The stator of this servo motor is a ring of twelve separately wound teeth, each 70 mm long. Design the sheet they are stacked from: about 10 million a year at 0.5 mm thick.

The datum is the motor axis, with x along the middle of the tooth.

- Rotor: radius 58.3, running gap 0.7.
- Frame: bore radius 82.955 before it is shrunk on, 0.045 less than the stack's radius.
- Neighbouring teeth: meet this one at ±15°, must lock sideways, and are welded from outside.
- Coil: 72 turns of wire 1.28 over its enamel, 118 mm² on each side of the tooth, inside a 0.25 liner.
- End insulator: a 2.3 mm peg at x = 73.7.
- Frame pins: 4 mm, centred at x = 82.6 behind three of the teeth, 345 N each at peak torque.

The field alternates at 83 Hz at rated speed. A bonding varnish on the sheets holds each tooth together, without interlocks. The stack is shrunk into the frame and stays dry.

Tooth, yoke and slot share a 24 mm radial depth. The tooth is 14 mm wide. Its flux splits two ways in the yoke, so the yoke needs about 7 mm; it has about 9.5 mm beside the tooth, but only 6.4 mm at the joints under the weld notches. The flux is densest at the tooth's root, where the peg hole leaves each half of it only 5.8 mm. The slot keeps about 122 mm² inside the liner, just enough for the coil.

The shoe is 26 mm wide, which leaves a 4.7 mm opening to the next tooth. A tongue of 1.5 mm radius on one side enters a groove on the other, and small notches at the rim give the weld room. The groove's radius is 1.53 mm, which leaves 0.03 mm all round the tongue: at 1.5 mm too, there would be no play for the stamping's tolerance when the stacks slide together.

Every sheet has the 4.1 mm pin notch and the 2.5 mm peg hole, although only three teeth take pins. One die then serves all twelve teeth. The notch lies on the tooth's middle, where the flux divides, and also locates the tooth for winding.

M400-50A at 0.5 mm suits 83 Hz and stamps quickly in a progressive die.

CAD program (OpenSCAD, mm):

```openscad
// Stator lamination.

$fn = 96;
FINE = 720;  // facets of the large circles

STATOR_PIN_R = 82.6;
STATOR_PIN_HOLE = 4.1;
LAMINATION = 0.5;
TEETH = 12;
SLOT_ANGLE = 180 / TEETH;  // from a tooth to the middle of the slot beside it
STATOR_R = 83;
BORE_R = 59;
YOKE_X = 73.2;
SHOE_X = 61;
TOOTH_W = 14;
SHOE_Y = 13;
SHOE_SLOPE = 15;
ROOT_R = 0.3;  // inner corners, where the tooth meets its shoe and the yoke
JOINT_R = 79.5;
TONGUE_R = 1.5;
PEG_X = 73.7;
PEG_HOLE = 2.5;
GROOVE_R = TONGUE_R + 0.03;  // play, so that the stacks slide together

function polar(r, angle) = [r * cos(angle), r * sin(angle)];

// How far a line that leans by this angle moves sideways over a depth.
function lean(depth, angle) = abs(depth) * tan(angle);

// The tooth with its shoe and yoke, before the stator's circles trim it.
module tooth_outline() {
    half = SLOT_ANGLE;
    shoe_tip = SHOE_X - lean(SHOE_Y - TOOTH_W / 2, SHOE_SLOPE);
    side = [
        [BORE_R - 5, SHOE_Y],
        [shoe_tip, SHOE_Y],
        [SHOE_X, TOOTH_W / 2],
        [YOKE_X, TOOTH_W / 2],
        [YOKE_X, lean(YOKE_X, half)],
        polar(STATOR_R + 10, half)
    ];
    offset(r = -ROOT_R) offset(delta = ROOT_R)
        polygon(concat(
            [for (p = side) [p[0], -p[1]]],
            [for (i = [len(side) - 1 : -1 : 0]) side[i]]
        ));
}

// One tooth, along +x, with a tongue on one side of its yoke and a groove on the other.
module stator_segment() {
    half = SLOT_ANGLE;
    difference() {
        union() {
            intersection() {
                tooth_outline();
                circle(STATOR_R, $fn = FINE);
            }
            translate(polar(JOINT_R, half)) circle(TONGUE_R);
        }
        circle(BORE_R, $fn = FINE);
        translate(polar(JOINT_R, -half)) circle(GROOVE_R);
        for (angle = [half, -half])  // room for the weld
            translate(polar(STATOR_R, angle)) circle(0.8);
        translate([PEG_X, 0]) circle(PEG_HOLE / 2);
        // behind the tooth, where the flux divides: it locates the tooth for winding, and takes a pin of the frame
        translate([STATOR_PIN_R, 0]) circle(STATOR_PIN_HOLE / 2);
    }
}

linear_extrude(LAMINATION) stator_segment();
```
